A transformer's coils are held between epoxy blocks, four under each limb's coils and four above. Between block and coils we need a cushion that shares the pressure between two coils whose ends are never quite level, and lets them settle and grow with heat.

The block's face is 134 × 50 mm with 4 mm corner radii, and it reaches over both the low-voltage and the high-voltage coil. A round tongue, 32 mm across at its root, rises from the face on its long centreline, 73.5 mm from the inner end. It stands in the gap between the coils.

A screw presses each upper block with 3.6 kN, and the lower block takes about the same. Once tightened, 6 mm remains between block and coils. About 3,100 mm² of the face lies over coil.

The high-voltage coil runs at about 90 °C all day, still to be confirmed by test. Top and bottom should share one part: 24 per transformer, 7,200 a year.

This is a flat pad of silicone rubber, which keeps its spring at 90 °C. One stroke of a steel-rule die cuts outline and hole from strip, which is cheap at 7,200 a year.

It is 8 mm thick, so the 6 mm gap squeezes it by a quarter. That leaves 2 mm of spring to follow coils that settle or stand unevenly. The pressure is 3,600 / 3,100 = 1.2 MPa, which calls for a soft grade, 30 Shore A; the squeeze at that force is still to be tested.

The outline matches the block's face, 134 × 50 mm with 4 mm corners, so one pad bears on both coils. One that stopped at the gap would leave the low-voltage coil loose.

The 32 mm hole fits round the root of the tongue, which keeps the pad in place while the coils are lowered. It leaves 9 mm of rubber at each side. The pad is the same from both faces, so it serves above and below.

The part in OpenSCAD (millimetres):

```openscad
// Rubber pad. It lies on z = 0 with its long centreline on y = 0; its inner end is at x = -84, so the hole's middle is at x = -10.5.

$fn = 96;

OBLONG_X = 58;
OBLONG_Y = 164;
LV_IN = 18;
INNER_TUBE_T = 2;
WRAP_T = 1;
INNER_PACK = 7.5;
LV_DUCT = 16;
OUTER_PACK = 15;
FOIL_IN = LV_IN + INNER_TUBE_T;
DUCT_IN = FOIL_IN + INNER_PACK;
DUCT_OUT = DUCT_IN + LV_DUCT;
FOIL_OUT = DUCT_OUT + OUTER_PACK;
LV_OUT = FOIL_OUT + WRAP_T;
SPACER_T = LV_DUCT;
CYLINDER_IN = LV_OUT + SPACER_T;
CYLINDER_T = 2;
HV_IN = CYLINDER_IN + CYLINDER_T + SPACER_T;
BLOCK_X = 137;
BLOCK_Y = 198;
BLOCK_L = 100;
BLOCK_W = 50;
BLOCK_R = 4;
TOE_X = 53;
PAD_T = 8;
PAD_L = BLOCK_X + BLOCK_L / 2 - TOE_X;  // the block's whole face, from TOE_X to its outer end: the middle of what it bears on lies under the screw
PAD_X = TOE_X + PAD_L / 2 - BLOCK_X;
TONGUE_D = HV_IN - LV_OUT - 2;
TONGUE_X = OBLONG_X + sqrt(pow((LV_OUT + HV_IN) / 2, 2) - pow(BLOCK_Y - OBLONG_Y, 2)) - BLOCK_X;

module pad() {
    linear_extrude(height = PAD_T)
        difference() {
            translate([PAD_X, 0])
                offset(r = BLOCK_R)
                    square([PAD_L - 2 * BLOCK_R, BLOCK_W - 2 * BLOCK_R], center = true);
            translate([TONGUE_X, 0])
                circle(d = TONGUE_D);
        }
}

pad();
```
